- Joins a humanoid robot's waist roll unit to its pelvis plate. 100 a year.
- Datum: roll axis at the unit's seating face; x forward, y left, z up.
- Unit: flange 110 across in front of the face; body 90 across, reaching 51 behind it. Six M4 screws on a 102 circle, one at the bottom; two 4 mm dowels at y ±51, 5.5 long.
- Pelvis plate: its underside rises forward at 45° through x −47.7, z −61.7. From that point, measured up the slope and sideways, it has 6 mm dowel holes at (0, ±30) and M6 clearance holes at (−1, ±14), (14, ±46), (−33, ±27) and (−33, ±46).
- A rear cover needs two M3 threads at y ±25.5, z 44.2.
- Hip units leave 108 of width under the plate.
- Loads: 229 N m about the axis, 280 N m tipping forward, 700 N down.
- Dry indoor use.

The saddle turns a 45° plate into an upright seat, and it must be stiff in tipping. I mill it in one piece from 7075-T6, so no joint lies between the ring and the foot.

The ring is 10 mm thick and 114 across, with a 90 mm bore. Behind it the bore opens to 91, so the unit's tail passes freely. The upper M4 threads go right through the ring. The lower ones have the same 10 mm of thread, with the foot behind them.

The foot is 106 wide, which leaves 1 mm to the hip units on each side. Its rear end is a 15 mm thick toe that takes four of the M6 screws. Tipping forward pulls on the upper four, 55 and 40 mm from the toe's end: 280 × 0.055 / (2 × 0.055² + 2 × 0.040²) is about 1.7 kN on each of the outer two, which an M6 carries easily. Two 6 mm dowels fix the position.

The model, in build123d:

```python
"""Waist saddle. It carries the waist roll unit, and its slanted foot lies across the whole waist of the pelvis plate.
The origin here is on the roll axis, 62 in front of the unit's seating face, so the brief's x is 62 more than x here."""

import math
from typing import NamedTuple
from build123d import *

X, Y, Z = Vector(1, 0, 0), Vector(0, 1, 0), Vector(0, 0, 1)
HIP_X, HIP_Y = 4, 118
HIP_SLANT = 45  # the hip roll axis points up and back
THIGH, SHANK, ANKLE_Z = 400, 345, 62
SPINE_X, WAIST_ROLL_Z = -10, 985
HIP_BEND = 6
KNEE_BEND = 16
ANKLE_BEND = KNEE_BEND - HIP_BEND
HIP_Z = ANKLE_Z + SHANK * math.cos(math.radians(ANKLE_BEND)) + THIGH * math.cos(math.radians(HIP_BEND))
LEAD_IN = 0.5
DOWEL_FIT = 0.02  # a dowel reamer is this much over or under size
PITCH = {2: 0.4, 2.5: 0.45, 3: 0.5, 4: 0.7, 5: 0.8, 6: 1, 8: 1.25, 10: 1.5, 12: 1.75}
BOARD_T = 1.6
TUBE_D = 12
GUIDE_FLANGE_T = 0.5
GUIDE_L = 3
END_BUSH_D = 13.5
END_BUSH_GRIP = 2.5
END_BUSH_GAP = 0.3
SHAFT_BEARING_W = 5
WAVE_SPRING_ROOM = 1.5
SHIELD_HUB_H = 1.5
SHIELD_T = 6
PILOT_H = 2
STANDOFF = 5
CAP_T = 1.4


class Rotary(NamedTuple):
    """A rotary unit along z. Its output face is at 0; depths count from there toward its tail."""
    name: str
    ratio: int
    flange: float
    bolts: float
    screw: float
    angles: tuple
    dowel_angles: tuple
    output: float
    output_bolts: float
    output_screw: float
    output_angles: tuple
    output_dowel: float
    output_dowel_angles: tuple
    pilot: float
    cup: float
    gear: float
    ring: float
    lip: float
    body: float
    shield: float
    stator: float
    rotor: float
    stack: float
    brake: float
    motor_of: str = ""

    core = property(lambda u: u.motor_of or u.name)
    bearing_at = property(lambda u: u.gear + WAVE_SPRING_ROOM - 1)
    brake_d = property(lambda u: u.stator - 1)
    seat = property(lambda u: u.gear + u.lip)
    motor = property(lambda u: u.seat + 1)
    shield_at = property(lambda u: u.motor + u.stack + SHIELD_HUB_H + 0.5)
    bearing_end = property(lambda u: u.shield_at + SHAFT_BEARING_W)
    brake_at = property(lambda u: u.shield_at + SHIELD_T)
    brake_end = property(lambda u: u.brake_at + u.brake)
    shaft_end = property(lambda u: u.brake_end + 0.6)
    board_at = property(lambda u: u.brake_end + 3.4)
    magnet_end = property(lambda u: u.board_at - GUIDE_FLANGE_T - 0.4)
    tube_end = property(lambda u: u.board_at + BOARD_T)
    wide = property(lambda u: u.core == "Large")
    wide_tube_ends = property(lambda u: (GUIDE_FLANGE_T - GUIDE_L - u.board_at - END_BUSH_GAP - END_BUSH_GRIP, PILOT_H + END_BUSH_GRIP))
    cable_hole = property(lambda u: (END_BUSH_D if u.wide else TUBE_D) + 1)
    length = property(lambda u: u.tube_end + STANDOFF + CAP_T)
    collar = property(lambda u: u.flange + 4)
    dowel_length = property(lambda u: 4 * u.screw)
    dowel_end = property(lambda u: (u.dowel_length - u.lip) / 2)
    plug_angle = property(lambda u: u.dowel_angles[1])


LARGE = Rotary("Large", ratio=160, flange=110, bolts=102, screw=4, angles=tuple(range(0, 360, 60)), dowel_angles=(90, 270),
               output=88, output_bolts=76, output_screw=5, output_angles=(*range(-60, 90, 30), *range(120, 270, 30)), output_dowel=5, output_dowel_angles=(90, 270),
               pilot=60, cup=62, gear=32, ring=22, lip=5, body=90, shield=85, stator=82, rotor=50, stack=20, brake=10)
HEAVY = LARGE._replace(name="Heavy", motor_of="Large", ratio=120, flange=128, bolts=120, angles=LARGE.output_angles, output=106, output_bolts=92, output_angles=tuple(range(15, 360, 30)))
HIP_ROLL_OUT = 138
SADDLE_FOOT = -41
SADDLE_FOOT_T = 15
SADDLE_DOWELS = ((0, -30), (0, 30))
SADDLE_SCREWS, SADDLE_FOOT_SCREWS = ((-1, -14), (-1, 14), (14, -46), (14, 46)), ((-33, -46), (-33, -27), (-33, 27), (-33, 46))
WAIST_ROLL_OUT = -25
RING_T = 10
WAIST_COWL_ANGLES = (150, 210)


def outline(*corners):
    """A polygon through (u, v), or (u, v, radius) where the corner is rounded."""
    with BuildSketch() as sketch:
        Polygon(*[corner[:2] for corner in corners], align=None)
        for u, v, radius in (corner for corner in corners if len(corner) > 2 and corner[2]):
            fillet(sketch.vertices().sort_by_distance((u, v, 0))[0], radius)
    return sketch.sketch


def oblong(u0, u1, v0, v1, radius=0):
    return outline((u0, v0, radius), (u1, v0, radius), (u1, v1, radius), (u0, v1, radius))


def disc(d, *centres):
    with BuildSketch() as sketch:
        with Locations(*(centres or [(0, 0)])):
            Circle(d / 2)
    return sketch.sketch


def blend(sketch, radius, *corners):
    """Rounds the inside corners nearest to those points, as an end mill leaves them."""
    with BuildSketch() as blended:
        add(sketch)
        fillet([blended.vertices().sort_by_distance((*corner, 0))[0] for corner in corners], radius)
    return blended.sketch


def across(sketch, y0, y1, mode=Mode.ADD):
    """Extrudes a sketch in x and z from y0 to y1."""
    extrude(Plane.XZ.offset(-y0) * sketch, y1 - y0, dir=Y, mode=mode)


def lengthwise(sketch, x0, x1, mode=Mode.ADD):
    """Extrudes a sketch in y and z from x0 to x1."""
    extrude(Plane.YZ.offset(x0) * sketch, x1 - x0, dir=X, mode=mode)


def half_section(*corners):
    """The half section of a round part, through (diameter, z), or (diameter, z, chamfer)."""
    spots, points = [Vector(corner[0] / 2, corner[1]) for corner in corners], []
    for k, (corner, spot) in enumerate(zip(corners, spots)):
        neighbours = (spots[k - 1], spots[(k + 1) % len(spots)])
        points += [spot + (other - spot).normalized() * corner[2] for other in neighbours] if len(corner) > 2 and corner[2] else [spot]
    return Plane.XZ * outline(*[(point.X, point.Y) for point in points])


def turn(*corners, at=(0, 0, 0), way=Z, mode=Mode.ADD):
    revolve(Plane(at, z_dir=way) * half_section(*corners), Axis(at, way), mode=mode)


def sink(spots, way, *corners):
    """Cuts a hole of that half section at each spot."""
    with BuildPart() as hole:
        turn(*corners)
    add([Plane(spot, z_dir=way) * hole.part for spot in spots], mode=Mode.SUBTRACT)


def drill(spots, way, d, depth):
    sink(spots, way, (0, 0), (d, 0), (d, depth), (0, depth))


def ream(spots, way, d, depth, through=False):
    """A fitted bore with a lead-in at its mouth, and at its far end if it goes through."""
    far = [(d, depth - LEAD_IN), (d + 2 * LEAD_IN, depth)] if through else [(d, depth)]
    sink(spots, way, (0, 0), (d + 2 * LEAD_IN, 0), (d, LEAD_IN), *far, (0, depth))


def tap(spots, way, m, depth):
    """A blind thread, with its core hole three pitches deeper."""
    core, floor = m - PITCH[m], depth + 3 * PITCH[m]
    sink(spots, way, (0, 0), (m, 0), (m, depth), (core, depth), (core, floor), (0, floor + 0.3 * core))


def polar(radius, angle):
    return radius * math.cos(math.radians(angle)), radius * math.sin(math.radians(angle))


def spot(frame, *point):
    return (frame * Pos(*point or (0, 0, 0))).position


def heading(frame, way=Z):
    return spot(frame, *way) - frame.position


def bolt_circle(d, angles, z=0, frame=Location()):
    return [spot(frame, *polar(d / 2, angle), z) for angle in angles]


def seat_dowel_holes(unit, frame):
    ream(bolt_circle(unit.bolts, unit.dowel_angles, -unit.seat, frame), -heading(frame), unit.screw + DOWEL_FIT, unit.dowel_end + 0.5)


FORWARD = Rot(0, 90, 0)
SLANT = Rot(0, -HIP_SLANT, 0)
FLOOR = Rot(0, 0, -90)  # the robot faces -y
PELVIS = FLOOR * Pos(HIP_X, 0, HIP_Z) * SLANT * Pos(0, 0, HIP_ROLL_OUT + HEAVY.seat)
WAIST = FLOOR * Pos(SPINE_X, 0, WAIST_ROLL_Z)
WAIST_ROLL_UNIT = Pos(WAIST_ROLL_OUT, 0, 0) * FORWARD

face, r, plate = WAIST_ROLL_OUT - LARGE.seat, LARGE.collar / 2, WAIST.inverse() * PELVIS
half = HIP_Y - HEAVY.flange / 2 - 1
with BuildPart() as saddle:
    toe, sole, heel, top = (spot(plate, x, 0, z) for x, z in ((SADDLE_FOOT, 0), (SADDLE_FOOT, -SADDLE_FOOT_T), (-14, -SADDLE_FOOT_T), (60, 0)))
    across(outline((face, top.Z), (top.X, top.Z), (toe.X, toe.Z), (sole.X, sole.Z), (heel.X, heel.Z, 20), (face, heel.Z, 8)), -half, half)
    lengthwise(blend(disc(2 * r) + oblong(-half, half, -r - 2, 0), 12, (half, -21), (-half, -21)), face - RING_T, face)
    ream([(face, 0, 0)], -X, LARGE.body, RING_T)
    drill([(face - RING_T, 0, 0)], -X, LARGE.body + 1, 56)
    for hole in bolt_circle(LARGE.bolts, LARGE.angles, -LARGE.seat, WAIST_ROLL_UNIT):
        (drill if hole.Z > 0 else tap)([hole], -X, LARGE.screw, RING_T)
    seat_dowel_holes(LARGE, WAIST_ROLL_UNIT)
    drill(bolt_circle(LARGE.bolts, WAIST_COWL_ANGLES, -LARGE.seat, WAIST_ROLL_UNIT), -X, 3, RING_T)
    tap([spot(plate, *at, 0) for at in SADDLE_SCREWS], -heading(plate), 6, 14)
    drill([spot(plate, *at, 0) for at in SADDLE_FOOT_SCREWS], -heading(plate), 6, SADDLE_FOOT_T)
    ream([spot(plate, *at, 0) for at in SADDLE_DOWELS], -heading(plate), 6 - DOWEL_FIT, 11)

result = saddle.part
```
